- Keeps a foam dust filter in the front of a controller computer and lets the fan draw air through it. Staff take it off to clean the filter while the computer stays on its shelf.
- Datum: centre of the square filter opening, on the front panel's outer face.
- Panel: flat, opening 90 x 90 mm, M3 threads 52 mm left and right of centre.
- Filter: 89 x 89 x 10 mm foam, lying on a mesh 9 mm behind the datum. It must be held against that mesh.
- Air: about 11 l/s inward.
- Room on the panel: controls begin 62 mm to one side of centre, and the lid's edge is 60 mm above it.
- Clean indoor air up to 40 °C; the outside is wiped with alcohol.
- 150 a year.

A flat plate is enough here. The foam is 10 mm thick and has 9 mm of depth, so the plate presses it onto the mesh by 1 mm without any frame or clip.

The cover is 1 mm DC01 steel, turret punched and powder coated. At 150 a year a die of its own would not pay, and one 18 x 4 mm slot punch makes all 56 air slots. The webs between them are 2 and 2.5 mm, at least twice the sheet's thickness.

The slots add up to 3840 mm², so 11 l/s passes at 0.011 / 0.00384 = 2.9 m/s. Their field is 79.5 x 82 mm and lies wholly in front of the 89 mm foam.

The plate measures 116 x 102 mm. The width leaves 6 mm from each screw's centre to the edge, and the height overlaps the opening by 6 mm above and below. Two 3.4 mm holes take the M3 screws.

The part in build123d (millimetres):

```python
"""Filter cover."""

from build123d import *

T = 1
CORNER_R = 2
M3_CLEAR = 3.4
INTAKE = (18, 4, (20.5, 6), (4, 14))
COVER_SIZE, COVER_SCREWS = (116, 102), (-52, 52)
CUT = Mode.SUBTRACT


def rounds(d, places, mode=CUT):
    """Circles in the open sketch."""
    with Locations(*places):
        Circle(d / 2, mode=mode)


def slots(field, rotation=0, mode=CUT):
    """A field of vent slots in the open sketch."""
    length, width, pitches, counts = field
    with GridLocations(*pitches, *counts):
        SlotOverall(length, width, rotation=rotation, mode=mode)


with BuildPart() as cover:
    with BuildSketch():
        RectangleRounded(*COVER_SIZE, CORNER_R)
        slots(INTAKE)
        rounds(M3_CLEAR, [(u, 0) for u in COVER_SCREWS])
    extrude(amount=T)

result = cover.part
```
